Braces the steering column of a riding transplanter against the frame, partway up.

- The column is a 50 mm steel tube with a 5 mm wall that leans 18 degrees to the rear. It is welded at its foot, which carries its weight.
- The frame offers a 30 mm square cross tube behind the column. Datum: the middle of that tube's front face, half way up.
- At that height the column's axis is 58 mm ahead of the datum.
- Load: a rider hauling on the steering wheel with 300 N, which comes to about 1,050 N here, level and in any direction.
- The column is slid in from above, along its axis, before welding.
- Engine heat, splashes; painted with the frame.
- 100 a year.

All the load is level, so a flat level plate takes it in its own plane, where even thin sheet is stiff. It is 4 mm S235, laser-cut, and welded to the cross tube and round the column.

A tube leaning 18 degrees cuts a level plane in an oval: 50 / cos 18 = 52.6 mm long, and 1.3 mm more through the plate's thickness. The hole is therefore 50.4 x 54.2 mm. The column slides through at its angle and leaves a gap small enough to weld.

The plate widens from 80 mm at the front to 140 mm at the cross tube, because a sideways pull bends it most there: 1,050 x 58 = 61 Nm, only 5 MPa. Beside the hole 27 mm are left on each side, and 13 mm in front. Thinner sheet would carry the load too, but would be harder to weld to a 5 mm wall.

The part in CadQuery (millimetres):

```python
"""Column stay. The origin is the centre of the cross tube, 15 mm behind the datum on its front face; y runs to the rear, z up."""

import math
import cadquery as cq

TUBE, TUBE_Z = (30, 30, 2), 745
COLUMN_Y, COLUMN_Z, LEAN = -162, 470, 18

top = COLUMN_Y + (TUBE_Z - COLUMN_Z) * math.tan(math.radians(LEAN))

window = (
    cq.Workplane("XY", origin=(0, top, -2))
    .rect(50.4, 54.2)
    .extrude(4)
    .edges("|Z")
    .fillet(25)
)

stay = (
    cq.Workplane("XY", origin=(0, 0, -2))
    .polyline([(-40, top - 40), (40, top - 40), (70, -TUBE[0] / 2), (-70, -TUBE[0] / 2)])
    .close()
    .extrude(4)
    .edges("|Z")
    .edges("<Y")
    .fillet(20)
    .cut(window)
)

result = stay
```
